- Left half of the removable front fairing on an unmanned helicopter.
- Datum: the nose tip, on the centre plane.
- The body's lines grow from the tip to a half width of 386 mm at 525 mm aft, where they reach 252 below and 438 above the datum.
- Behind it, the nose shell starts 485 mm aft. Its outside lies 1 mm outside the lines, and it has five M4 threads 505 mm aft. Measured out from the centre plane, and above or below the datum, they lie at 11 and 423 mm above, 143 and 396 above, 354 and 156 above, 360 and 166 below, and 160 and 244 below.
- The right half meets it on the centre plane.
- A camera turret, 290 mm across, hangs down through the underside, with its upright axis 265 mm aft. It must not touch.
- Airflow, rain and vibration; no structural load.
- Two a year.

With no load but the air, 1 mm sheet is enough. Aluminium 5052 forms well and stands rain under paint. Two a year cannot pay for steel dies, so it is pressed on soft tools and trimmed afterwards.

Splitting the fairing on the centre plane makes each half an open bowl that comes off its tool and goes on from the side, past the turret. The rear edge laps the nose shell by 40 mm and stands 0.25 mm clear of it, which allows for paint and forming errors.

Five 4.5 mm holes sit in the middle of that lap, over the M4 threads. The turret's opening is half of a 296 mm circle, cut straight up through the underside, and leaves 3 mm all round.

The part in build123d (millimetres):

```python
"""Left nose cap. The origin lies on the centre plane, 2375 behind the nose tip and 714 below it; -y points forward, +x to the left and +z up."""

import math
from bisect import bisect
from functools import cache
from build123d import *

BOND = 0.15
CLEAR = {3: 3.4, 4: 4.5, 5: 5.5, 6: 6.6, 8: 9, 10: 11, 12: 13.5, 16: 16.5}
SKIN, LAP, LAP_GAP, SEAM, FAIRING, CLINCH_HOLE = 1.0, 40, 0.25, 0.1, 0.06, 5.4
OVER = SKIN + LAP_GAP  # a cover lies this far outside the shells that it laps
HULL = [  # y, half width, keel, crown, fullness above and below, height of the widest line
    (-2375, 0, 714, 714, 2.3, 2.6, 714),
    (-2335, 162, 634, 790, 2.25, 2.6, 698),
    (-2180, 283, 552, 922, 2.2, 2.7, 680),
    (-1850, 386, 462, 1152, 2.35, 3.1, 690),
    (-1350, 484, 376, 1514, 2.85, 3.9, 795),
    (-750, 558, 338, 1812, 4.0, 4.8, 980),
    (200, 602, 348, 2000, 4.9, 5.4, 1165),
    (800, 572, 462, 1886, 4.7, 5.0, 1180),
    (1400, 462, 690, 1710, 4.2, 4.2, 1215),
    (2200, 292, 925, 1605, 3.5, 3.6, 1280),
    (3000, 192, 1114, 1588, 2.9, 3.0, 1360),
    (3460, 145, 1212, 1590, 2.6, 2.6, 1405),
    (3710, 128, 1218, 1625, 2.4, 2.4, 1435),
    (3960, 122, 1105, 1800, 2.3, 2.4, 1475),
    (4260, 116, 935, 2040, 2.8, 2.7, 1515),
    (4560, 106, 850, 2130, 3.6, 3.0, 1530),
    (4860, 90, 1000, 2045, 4.0, 3.6, 1540),
    (5080, 58, 1235, 1840, 3.6, 3.4, 1540),
    (5145, 27, 1400, 1680, 3.2, 3.1, 1540),
    (5160, 0, 1540, 1540, 3.0, 3.0, 1540),
]
NOSE_Y, END_Y = HULL[0][0], HULL[-1][0]
CAP_SEAM, NOSE_SEAM, BOOM_SEAM = -1850, -600, 1340
BELLY_SEAM = -23  # the covers come off above this angle round the section, while the belly stays on round the gear
HATCHES = {  # all in the left flank: the panel, the opening's y and angles, the least length of a degree there
    "hatch": ("nose", (-1680, -1080), (-12, 25), 6),  # avionics
    "door": ("cover", (-330, 620), (-8, 7), 20),  # oil, chip detector, reservoir and belt
    "front lid": ("boom", (2345, 2505), (8, 34), 6),  # the tail shaft's hangers
    "rear lid": ("boom", (3295, 3435), (10, 42), 3.8),
}
SEAM_STRAPS = {  # bonded inside, across the crown (90) or keel (-90), from frame to frame: panel, from y, to y, angle, degrees to each side
    "cap_strap": ("cap", -2300, -1895, 90, 4),
    "front_nose_crown_strap": ("nose", -1753, -1031, 90, 2.5),
    "front_nose_keel_strap": ("nose", -1753, -1031, -90, 2.5),
    "rear_nose_crown_strap": ("nose", -1001, -565, 90, 2),
    "rear_nose_keel_strap": ("nose", -1001, -565, -90, 2),
    "front_cover_strap": ("cover", -550, -230, 90, 2.5),
    "rear_cover_strap": ("cover", 180, 1295, 90, 2.5),
    "front_keel_strap": ("belly", -495, 550, -90, 2.5),
    "rear_keel_strap": ("belly", 700, 1295, -90, 2.5),
    "front_boom_crown_strap": ("boom", 1366, 2275, 90, 3.5),
    "front_boom_keel_strap": ("boom", 1366, 2275, -90, 3.5),
    "middle_boom_crown_strap": ("boom", 2305, 3225, 90, 5),
    "middle_boom_keel_strap": ("boom", 2305, 3225, -90, 5),
    "rear_boom_crown_strap": ("boom", 3255, 3700, 90, 8),  # the fin bridges the seam behind it
    "rear_boom_keel_strap": ("boom", 3255, 3700, -90, 8),
}
PANELS = {  # from y, to y, how far outside the hull's lines, from and to what angle
    "cap": (NOSE_Y, CAP_SEAM, OVER, -90, 90),
    "nose": (CAP_SEAM - LAP, NOSE_SEAM + LAP, 0, -90, 90),
    "cover": (NOSE_SEAM, BOOM_SEAM, OVER, BELLY_SEAM + 0.05, 90),
    "belly": (NOSE_SEAM, BOOM_SEAM, OVER, -90, BELLY_SEAM),
    "strap": (NOSE_SEAM + LAP + 5, BOOM_SEAM - LAP - 5, LAP_GAP - BOND, BELLY_SEAM - 3, BELLY_SEAM + 3),
    "boom": (BOOM_SEAM - LAP, END_Y, 0, -90, 90),
    "brow": (-1430, -690, SKIN + BOND, 30, 85),
}
for name, (panel, (front, rear), (low, high), degree) in HATCHES.items():  # before they are trimmed
    PANELS[name] = (front - LAP, rear + LAP, PANELS[panel][2] + OVER, low - 42 / degree, high + 42 / degree)
for name, (panel, front, rear, angle, reach) in SEAM_STRAPS.items():
    PANELS[name] = (front, rear, PANELS[panel][2] - SKIN - BOND, angle - reach, angle + reach)
CAP_SCREWS = [(CAP_SEAM - LAP / 2, a) for a in (-70, -25, 25, 70)]  # y, angle round the section
NOSE_SCREWS = [(NOSE_SEAM + LAP / 2, a) for a in (-84, -50, -20, 0, 20, 50, 84)]
BOOM_SCREWS = [(BOOM_SEAM - LAP / 2, a) for a in (-84, -45, 0, 45, 84)]
STRAP_SCREWS = [(-250 + 320 * k, BELLY_SEAM + 1.5) for k in range(5)]
CROWN_SCREW = (CAP_SEAM - LAP / 2, 88.5)
HATCH_SCREWS = {
    name: [(front - 15 + (rear - front + 30) * k / gaps, a) for k in range(gaps + 1) for a in (low - 15 / degree, high + 15 / degree)]
    for name, (_, (front, rear), (low, high), degree) in HATCHES.items()
    for gaps in [math.ceil((rear - front) / 320)]
}
SEAM_SCREWS = {  # the right cover and belly come off, so they are screwed to these straps
    name: [(y, math.copysign(88.7, SEAM_STRAPS[name][3])) for y in row]
    for name, row in (("front_cover_strap", (-500, -380)), ("rear_cover_strap", (330, 620, 910, 1200)), ("front_keel_strap", (-360, -80, 200, 480)), ("rear_keel_strap", (780, 1100)))
}
DRAINS = {"nose": (-640, -86), "belly": (-535, -86)}  # spilt fuel leaves ahead of the firewall
WHIP_AT, SATELLITE_AT, STATIC_PORT_AT, ANTENNA_HOLE = (-1460, 43), (-800, 66), (-840, 26), 12.3
NOSE_SLOT = ((-1400, -1250), (725, 1040))  # y and z
FILLER_AT, FILLER_D = (-680, 15), 70  # flush fuel cap, on the left flank
INLETS, INLET = [-295 + 75 * k for k in range(12)], (50, (1040, 1250))  # cooling air enters through the door
DOOR_POST = (130, 155)  # a strip of the cover, between two inlets, backs the door
AIR_OUTLET = ((-1, 375), (556, 694))  # x and y of the fan case's notch in the belly
COLLAR_Y = -25
MAST_HOLE = 400
FIN_AT = Pos(0, 3664, 1560) * Rot(0, -90, 0)
FIN_SPAR = ((411.2, 896, 0), (1128, 1130, 0))
STABILISER = ((-1000, 0, 0), (1000, 0, 0), 370, 370, 0.12)
STABILISER_AT = Pos(0, 3400, 1345) * Rot(4, 0, 0)
SPAR_D = 30
MAST_TILT = 2
APEX_Z = 1380
TAIL_Y = 4563
ACROSS = Rot(0, 90, 0)
DRIVE = Pos(0, 0, APEX_Z) * Rot(MAST_TILT, 0, 0)
TAIL = DRIVE * Pos(0, TAIL_Y, 0) * ACROSS
EXHAUST = (-130, -80)
EXHAUST_FLANGE = 124
WING_TUBE = (60.3, 5)
WING_TUBE_AT = (-154, 110)
GEAR_Y = (-1000, 500)
PAD_Z = (460, 630)
DUCT_R = 430
DUCT_WALL = 1.5
DUCT_LIP = 25
TURRET_Y = -2110
TURRET_D = 290
STOP_AT = (-1320, 35)  # flush ground stop button, on the left flank
SIDES = (1, -1)
SUB = Mode.SUBTRACT


def point(frame, x=0, y=0, z=0):
    return (frame * Pos(x, y, z)).position


def facing(origin, z, x=None):
    """A place at origin with its z along z, and its x as near to x as can be."""
    z = Vector(z).normalized()
    return Location(Plane(origin=origin, x_dir=Vector(x) - z * z.dot(Vector(x)) if x else None, z_dir=z))


LEFT = Vector(1, 0, 0)


def outline(corners, radius=0):
    """A flat face through corners, rounded by radius."""
    face = Face(Wire.make_polygon(corners))
    face = face if face.normal_at().Z > 0 else Face(Wire.make_polygon(corners[::-1]))
    return face.fillet_2d(radius, face.vertices()) if radius else face


def mirrored(piece, plane=Plane.YZ):
    with BuildPart() as part:
        mirror(piece, plane)
    return part.part


def station(y):
    """0 at the nose to pi at the tail: even steps of it crowd toward the round ends."""
    return math.acos(1 - 2 * (y - NOSE_Y) / (END_Y - NOSE_Y))


@cache
def battens():
    """The stations, and each column of HULL with the curvatures of the cubic spline through it."""
    knots = [station(row[0]) for row in HULL]
    gaps, columns = [b - a for a, b in zip(knots, knots[1:])], []
    for v in list(zip(*HULL))[1:]:
        bend = [0.0] * len(v)
        for i in list(range(1, len(gaps))) * 30:
            kink = (v[i + 1] - v[i]) / gaps[i] - (v[i] - v[i - 1]) / gaps[i - 1]
            bend[i] = (6 * kink - gaps[i - 1] * bend[i - 1] - gaps[i] * bend[i + 1]) / (2 * (gaps[i - 1] + gaps[i]))
        columns.append((v, bend))
    return knots, columns


@cache
def hull_row(u):
    knots, columns = battens()
    k = min(max(bisect(knots, u) - 1, 0), len(knots) - 2)
    gap = knots[k + 1] - knots[k]
    t = (u - knots[k]) / gap
    return [(1 - t) * v[k] + t * v[k + 1] - t * (1 - t) * gap**2 / 6 * ((2 - t) * m[k] + (1 + t) * m[k + 1]) for v, m in columns]


def hull_line(u, angle):
    """The point at station u; angle runs from -90 at the keel over the left flank to 90 at the crown."""
    half, keel, crown, above, below, widest = hull_row(u)
    s, c = math.sin(math.radians(angle)), math.cos(math.radians(angle))
    full = 2 * (2 ** (0.5 - 2 / (above + below + (above - below) * math.tanh(2 * s))) - 1)
    x, z = c * (1 + full * s * s), s * (1 + full * c * c)
    y = NOSE_Y + (END_Y - NOSE_Y) * (1 - math.cos(u)) / 2
    return Vector(half * x, y, widest + (crown - keel) / 2 * z + ((crown + keel) / 2 - widest) * z * z)


def hull_normal(u, angle):
    here = hull_line(u, angle)
    return (hull_line(u + 1e-5, angle) - here).normalized().cross(hull_line(u, angle + 0.001) - here).normalized()


def hull_point(u, angle, out):
    """The point that lies out beyond the lines; away from the tips it keeps its station's y."""
    here = hull_line(u, angle)
    if math.sin(u) < 1e-6:
        return here - Vector(0, out * math.cos(u), 0)
    normal = hull_normal(u, angle)
    across = Vector(normal.X, normal.Y * math.exp(-((math.sin(u) / 0.2) ** 2)), normal.Z)
    return here + across * (out / across.dot(normal))


def on_hull(y, angle, out, side=1):
    """A place on the skin, with its z pointing out."""
    at, normal = hull_line(station(y), angle), hull_normal(station(y), angle)
    at += normal * out + Vector(SEAM, 0, 0)
    return facing((side * at.X, at.Y, at.Z), (side * normal.X, normal.Y, normal.Z))


def hull_face(y0, y1, out, low, high):
    u0, u1 = station(y0), station(y1)
    count, around = round((u1 - u0) / 0.025), max(round((high - low) / 4), 4)
    angles = [low + (high - low) * k / around for k in range(around + 1)]
    net = [[hull_point(u0 + (u1 - u0) * k / count, a, out) + Vector(SEAM, 0, 0) for a in angles] for k in range(count + 1)]
    return Face.make_surface_from_array_of_points(net, 0.02, None, 3, 3)


def between(inner, outer):
    """The sheet between two faces."""
    rims = [Face.make_surface_from_curves(a, b) for a, b in zip(inner.edges(), outer.edges()) if a.length > 0.1]
    return Solid(Shell([inner, outer, *rims])).fix()


def faired(skin):
    """Sets a large skin's modelling tolerance to FAIRING, which keeps its mesh light; no size changes."""
    for corner in skin.vertices():
        corner.wrapped.TShape().UpdateTolerance(FAIRING)
    return skin


def punched(openings):
    """Cuts openings: (place, diameter, reach each way), or (axis, corners on the next two axes, radius, span)."""
    tools = []
    for opening in openings:
        if len(opening) == 3:
            place, d, reach = opening
            tools.append(Solid.make_cylinder(d / 2, 2 * reach, Plane(place).offset(-reach)))
        else:
            axis, corners, radius, (start, end) = opening
            plane = {"X": Plane.YZ, "Z": Plane.XY}[axis].offset(start)
            tools.append(Solid.extrude(plane * outline(corners, radius), plane.z_dir * (end - start)))
    if tools:
        add(tools, mode=SUB)


def oblong(u, v):
    return [(u[0], v[0]), (u[1], v[0]), (u[1], v[1]), (u[0], v[1])]


def foil(chord, ratio, out=0.0, count=24):
    """The upper side of a NACA four-digit section as (along, up), from nose to tail, moved out along its normal."""

    def at(t):
        s = 1 - math.cos(t * math.pi / 2)
        root = math.sqrt(2) * math.sin(t * math.pi / 4)
        return Vector(s, 5 * ratio * (0.2969 * root - 0.126 * s - 0.3516 * s**2 + 0.2843 * s**3 - 0.1036 * s**4)) * chord

    moved = [at(t) + Vector(0, 0, out).cross((at(t + 1e-5) - at(t - 1e-5)).normalized()) for t in (k / count for k in range(count + 1))]
    return [(p.X, p.Y) for p in moved]


def foil_row(surface, span, out, side=1):
    root, tip, root_chord, tip_chord, ratio = surface
    t = (span - root[0]) / (tip[0] - root[0])
    nose = Vector(root) + (Vector(tip) - Vector(root)) * t
    chord = root_chord + (tip_chord - root_chord) * t
    return [nose + Vector(0, y, side * (z + SEAM * (1 - y / chord / 5))) for y, z in foil(chord, ratio, out)]


def stabiliser_slot():
    """In (y, z): the stabiliser's section with its bond line."""
    upper, lower = (foil_row(STABILISER, 0, SKIN + BOND + 0.05, s) for s in SIDES)
    tail = [p + Vector(0, 1, 0) for p in (upper[-1], lower[-1])]
    return [(p.Y, p.Z) for p in (point(STABILISER_AT, *q) for q in upper[:-1] + tail + lower[-2::-1])]


def hatch_corners(name, front, rear, lap=0):
    """In (y, z): an opening, or with a lap its hatch. The long edges follow the rows of screws."""
    (low, high), degree = HATCHES[name][2:]
    row = [front - lap, *(y for y, _ in HATCH_SCREWS[name][::2] if front < y < rear), rear + lap]
    return [(y, hull_line(station(y), a).Z) for a, ys in ((low - lap / degree, row), (high + lap / degree, row[::-1])) for y in ys]


def openings(panel, side):
    """What is pierced in the left half of a panel, or in the right half before it is mirrored."""

    def screws(row, d):
        return [(on_hull(y, a, PANELS[panel][2]), d, 6) for y, a in row if PANELS[panel][3] < a < PANELS[panel][4]]

    def gear_window(y):
        return ("X", oblong((y - 33, y + 33), (425, PAD_Z[1] + 4)), 3, (300, 700))

    service, seam = [], screws([at for row in SEAM_SCREWS.values() for at in row], CLEAR[4]) * (side < 0)
    for name in (name for name in HATCHES if HATCHES[name][0] == panel and side > 0):
        ends = sorted(HATCHES[name][1] + DOOR_POST * (name == "door"))
        service += [("X", hatch_corners(name, *bay), 40, (80, 700)) for bay in zip(ends[::2], ends[1::2])] + screws(HATCH_SCREWS[name], CLINCH_HOLE)
    cap_screws, drain = CAP_SCREWS + [CROWN_SCREW] * (side > 0), screws([DRAINS[panel]] if panel in DRAINS else [], 10)
    if panel == "cap":
        return screws(cap_screws, CLEAR[4]) + [(Pos(0, TURRET_Y, 540), TURRET_D + 6, 100)]
    if panel == "nose":
        left = [(on_hull(*STOP_AT, 0), 22.3, 6), (on_hull(*FILLER_AT, 0), FILLER_D + 6, 10)]
        fittings = screws([WHIP_AT], ANTENNA_HOLE) + (left if side > 0 else screws([SATELLITE_AT, STATIC_PORT_AT], ANTENNA_HOLE))
        return screws(cap_screws + NOSE_SCREWS, CLINCH_HOLE) + [gear_window(GEAR_Y[0])] + service + fittings + drain
    if panel in HATCHES:
        slots = {"hatch": [(oblong(*NOSE_SLOT), 50)], "door": [(oblong((y, y + INLET[0]), INLET[1]), 20) for y in INLETS]}
        return screws(HATCH_SCREWS[panel], CLEAR[4]) + [("X", corners, radius, (250, 700)) for corners, radius in slots.get(panel, ())]
    if panel in SEAM_STRAPS:
        return [(on_hull(*at, 0, -1), CLINCH_HOLE, 6) for at in SEAM_SCREWS.get(panel, ())]
    if panel == "brow":
        return []
    if panel == "strap":
        return screws(STRAP_SCREWS, CLINCH_HOLE)
    if panel == "belly":
        outlet = ("Z", oblong(*AIR_OUTLET), 1, (300, 550)) if side > 0 else (DRIVE * Pos(-EXHAUST[0], EXHAUST[1], -1030), EXHAUST_FLANGE + 16, 60)
        return screws(NOSE_SCREWS + BOOM_SCREWS, CLEAR[4]) + [gear_window(GEAR_Y[1]), outlet] + seam + drain
    if panel == "cover":
        passes = [(Pos(0, COLLAR_Y, 1980), MAST_HOLE, 100), (DRIVE * Pos(590, *WING_TUBE_AT) * ACROSS, WING_TUBE[0] + 6, 50)]
        return screws(NOSE_SCREWS + BOOM_SCREWS + STRAP_SCREWS, CLEAR[4]) + passes + service + seam
    duct = 2 * (DUCT_R + (DUCT_WALL if side > 0 else 2 * DUCT_LIP) + BOND)
    return screws(BOOM_SCREWS, CLINCH_HOLE) + service + [
        (TAIL, duct, 200),
        ("X", stabiliser_slot(), 0, (50, 250)),
        (FIN_SPAR_AT * Pos(0, 0, 165), SPAR_D + 1, 40),
        ("Z", oblong((-1, 10), (4400, 4500)), 1, (800, 950)),
    ]


@cache
def panel_sheet(panel):
    y0, y1, out, *angles = PANELS[panel]
    return between(hull_face(y0, y1, out, *angles), hull_face(y0, y1, out + SKIN, *angles))


FIN_SPAR_AT = facing(point(FIN_AT, *FIN_SPAR[0]), point(FIN_AT, *FIN_SPAR[1]) - point(FIN_AT, *FIN_SPAR[0]), LEFT)
panel = "cap"
side = 1

sheet, cuts = panel_sheet(panel), openings(panel, side)
with BuildPart() as part:
    add(sheet)
    punched(cuts)

result = faired(part.part if side > 0 else mirrored(part.part))
```
